A warehouse robot's drive wheel hangs on a rocker whose tail swings up and down. This part holds the rubber pad that ends the upward swing. Datum: the rocker's inboard face at the top of the floor pan; x outboard, z up, y forward from the pad's middle.

- Rocker tail: x = 0 to 20. At the end of its swing its top is at z = 73.
- Pad: 20 × 30 × 5 mm rubber, glued on above the tail.
- Floor: M6 threads at x = 50 and 70, y = 0, reached from above.
- A sill rises at x = 91; the wheel's edge is at y = 30 on a flat floor, and at y = 27 at the end of the upward swing.
- Load: with the wheel on a threshold and the front caster hanging, 640 N upward on the pad. Occasional shocks reach 1.5 times that.
- Wet cleaning; 400 a year.

The pad is over the tail and the screws are beside it, so the load always bends the part. A folded Z does the job in one piece: an arm over the tail, an upright beside it and a foot on the floor.

The worst section is across the first screw hole, 40 mm from the pad's middle. There 640 N gives 25.6 N m. With 6 mm sheet, 44 mm wide less the 6.6 mm hole, that is 25,600 / (37.4 × 36 / 6) = 114 MPa. At 1.5 times the load it is 171 MPa, still below the yield of 304.

The arm's underside is at z = 78, which leaves 5 mm for the pad. The upright clears the tail by 9 mm, and the 44 mm width leaves 8 mm to the wheel on a flat floor and 5 mm at the end of the swing. The bends have an inner radius of 9 mm. The first hole's edge is under 3 mm from the foot's bend, where folding would pull it oval, so both holes are drilled afterwards.

The part in CadQuery (millimetres):

```python
"""Suspension bracket."""

import cadquery as cq

COVER_LOW = 35
PAN_T = 3
PAN_Z = COVER_LOW
FLOOR_Z = PAN_Z + PAN_T
CARRIER_X = 184
CARRIER_T = 20
BRACKET_T, BRACKET_R, BRACKET_W, BRACKET_TOP, BRACKET_FOOT, BRACKET_BOLT_XS = 6, 9, 44, 122, 48, (234, 254)
CLEAR = {3: 3.4, 4: 4.5, 5: 5.5, 6: 6.6, 8: 9}

t = BRACKET_T
web, top = CARRIER_T + BRACKET_R + t / 2, BRACKET_TOP - FLOOR_Z - t / 2
near = cq.selectors.NearestToPointSelector

# holds the upper pad over the rocker's tail
bracket = (
    cq.Workplane("XZ")
    .polyline([
        (0, top - t / 2),
        (web - t / 2, top - t / 2),
        (web - t / 2, 0),
        (web + BRACKET_FOOT, 0),
        (web + BRACKET_FOOT, t),
        (web + t / 2, t),
        (web + t / 2, top + t / 2),
        (0, top + t / 2),
    ])
    .close()
    .extrude(BRACKET_W / 2, both=True)
    # inside of the two bends
    .edges(near((web - t / 2, 0, top - t / 2)) + near((web + t / 2, 0, t)))
    .fillet(BRACKET_R)
    # outside of the two bends
    .edges(near((web + t / 2, 0, top + t / 2)) + near((web - t / 2, 0, 0)))
    .fillet(BRACKET_R + t)
    # bolt holes in the foot
    .copyWorkplane(cq.Workplane("XY", origin=(0, 0, t)))
    .pushPoints([(x - CARRIER_X, 0) for x in BRACKET_BOLT_XS])
    .hole(CLEAR[6])
)

result = bracket
```
